Datum: the end face of a stator pack and its axis; heights away from the pack.
- Job: keeps nine tooth coils off the iron at each end of the pack. At one end it also carries a circuit board.
- Pack: 39.6 mm bore; nine teeth 6.5 mm wide, slots from radius 21 to 26 mm, mouths 2.2 mm. Slot liners stand out 2.8 mm.
- Pack holes: 2 mm, at radius 27.3 mm and 0, 160 and 200°.
- Coils: 3.3 mm deep at the tooth tip, 4.4 mm at the root, wound in place by a needle through the slot mouths.
- Board: 58.2 mm across, 1.6 thick, rests 9.5 mm up; 1.8 mm holes in line with the pack's. A part 3.6 mm thick sits on it over the same pegs.
- Room: 58.5 mm across. At the end without a board, the housing's wall is 18 mm up, and a boss 42 mm across on the axis comes down to 10 mm.
- Heat: class H winding, baked varnish.
- 40,000 a year, two per motor.

The winding's heat and the varnish oven call for PPS-GF40, and the annual number for injection moulding. One shape serves both ends, so only one mould is needed.

- The base is 3.2 mm thick over the teeth, a little more than the liners stand out, so the wire turns over plastic and not over paper edges. Its slots match those of the iron. Sharp edges along both sides of each tooth would damage the wire's enamel, so they have a radius of 0.4 mm, which starts where the liners end. The rest of the base ends there too, at 2.8 mm.
- An outer wall rises to 9.5 mm. It retains the coils at the root and forms the board's seat.
- A flange on each tooth tip rises to 7.5 mm, 1 mm above the coil there, and keeps wire out of the bore. The gaps between flanges let the needle through.
- Three pins, 2.4 mm long, enter the pack. Three pegs, 4 mm long, pass through the board and stand 2.4 mm above it. Their uneven spacing allows only one angle. It is alike on both sides of the 0° line, so that one shape fits both ends; a board turned over therefore fits too, and needs a mark on its outer face.
- The outer wall and the flanges have 0.8° of draft, pins and pegs 1°. The base's rim, bore and slots would drag in the mould if they were straight, so they have 0.8° too: true size at the pack and 0.04 mm less plastic a side at the top, with wall and flanges carried on from there.

The model, in CadQuery:

```python
"""End insulator."""

import math
import cadquery as cq

SLOTS = 9
PITCH = 360 / SLOTS
TOOTH_W, TOOTH_TIP, TOOTH_ROOT, SLOT_MOUTH = 6.5, 21, 26, 2.2
PIN_R, PIN_D = 27.3, 2
LINER_T, LINER_R = 0.25, 0.3
CAP_D, CAP_BORE, CAP_T, CAP_H, CAP_FLANGE_H = 57.6, 39.8, 3.2, 9.5, 7.5
PEG_D, PEG_H, PIN_H = 1.6, 4, 2.4
WIRE_R, CAP_DRAFT = 0.4, 0.8    # radius that the wire turns over, and draft of all but pins and pegs
PEGS = (0, 160, 200)            # uneven, so that insulator and board fit at one angle only


def tan(degrees):
    return math.tan(math.radians(degrees))


def polar(r, degrees):
    return r * math.cos(math.radians(degrees)), r * math.sin(math.radians(degrees))


def turned_by(point, degrees):
    c, s = polar(1, degrees)
    return point[0] * c - point[1] * s, point[0] * s + point[1] * c


def level(z):
    return cq.Workplane("XY", origin=(0, 0, z))


def around(one):
    """Nine copies of a body, one at each pitch."""
    return cq.Workplane("XY").newObject(
        [one.val().rotate(cq.Vector(0, 0, 0), cq.Vector(0, 0, 1), i * PITCH) for i in range(SLOTS)]
    )


def rounded(corners, r):
    """Polygon with all its corners rounded."""
    return cq.Sketch().polygon(corners + corners[:1]).vertices().fillet(r)


SLOT_R = LINER_R + LINER_T
BASE_T = CAP_T - WIRE_R         # the base ends with the liners; saddles on the teeth make up the rest
LEAN = BASE_T * tan(CAP_DRAFT)  # what the draft takes off each side of the base at its top
LIP = TOOTH_TIP * tan(PITCH / 2) - SLOT_MOUTH / 2 / math.cos(math.radians(PITCH / 2))


def slot_corners():
    """Corners of the slot between the teeth at 0 and at PITCH degrees, without its mouth."""
    return [
        (TOOTH_TIP, TOOTH_TIP * tan(PITCH / 2)),
        (TOOTH_TIP, TOOTH_W / 2),
        (TOOTH_ROOT, TOOTH_W / 2),
        (TOOTH_ROOT, TOOTH_ROOT * tan(PITCH / 2)),
        turned_by((TOOTH_ROOT, -TOOTH_W / 2), PITCH),
        turned_by((TOOTH_TIP, -TOOTH_W / 2), PITCH),
    ]


# base and outer wall, which carries the board; rim, bore and slots have their true size at the pack
cap = level(0).circle(CAP_D / 2).extrude(CAP_H, taper=CAP_DRAFT)

# the mouth runs from inside the bore into the slot
mouth = (
    cq.Workplane("YZ", origin=(TOOTH_TIP - 3, 0, 0))
    .polyline([
        (-SLOT_MOUTH / 2, 0),
        (SLOT_MOUTH / 2, 0),
        (SLOT_MOUTH / 2 + LEAN, BASE_T),
        (-SLOT_MOUTH / 2 - LEAN, BASE_T),
    ])
    .close()
    .extrude(6)
    .rotate((0, 0, 0), (0, 0, 1), PITCH / 2)
)
slot = (
    level(0)
    .placeSketch(rounded(slot_corners(), SLOT_R))
    .extrude(BASE_T, taper=-CAP_DRAFT)
    .union(mouth)
)
cap = cap.cut(around(slot))

room_r = (TOOTH_ROOT + LEAN) / math.cos(math.radians(PITCH / 2))
room_corners = [polar(room_r, (i + 0.5) * PITCH) for i in range(SLOTS)]
room = (
    level(BASE_T)
    .placeSketch(rounded(room_corners, SLOT_R + LEAN))
    .extrude(CAP_H - BASE_T, taper=-CAP_DRAFT)
)
cap = cap.cut(room)

# a flange on each tooth's tip keeps the coil out of the bore
flange = (
    level(BASE_T)
    .center(TOOTH_TIP - LEAN - 1.5, 0)
    .rect(3, 2 * LIP - 2)
    .extrude(CAP_FLANGE_H - BASE_T, taper=CAP_DRAFT)
)
cap = cap.union(around(flange))

# a saddle on each tooth, round where the wire turns over it; its ends lie inside flange and wall
half_w = TOOTH_W / 2 - LEAN
bend = WIRE_R * (1 - math.sqrt(0.5))
saddle = (
    cq.Workplane("YZ", origin=(TOOTH_TIP - 0.5, 0, 0))
    .moveTo(-half_w, BASE_T)
    .lineTo(half_w, BASE_T)
    .threePointArc((half_w - bend, BASE_T + WIRE_R - bend), (half_w - WIRE_R, BASE_T + WIRE_R))
    .lineTo(-half_w + WIRE_R, BASE_T + WIRE_R)
    .threePointArc((-half_w + bend, BASE_T + WIRE_R - bend), (-half_w, BASE_T))
    .close()
    .extrude(TOOTH_ROOT - TOOTH_TIP + 1)
)
cap = cap.union(around(saddle))

# the bore passes through base and flanges
cap = cap.cut(level(0).circle(CAP_BORE / 2).extrude(CAP_H, taper=-CAP_DRAFT))

places = [polar(PIN_R, a) for a in PEGS]
pegs = level(CAP_H).pushPoints(places).circle(PEG_D / 2).extrude(PEG_H, taper=1)
pins = level(0).pushPoints(places).circle((PIN_D - 0.1) / 2).extrude(PIN_H, taper=1).mirror("XY")

result = cap.union(pegs).union(pins)
```
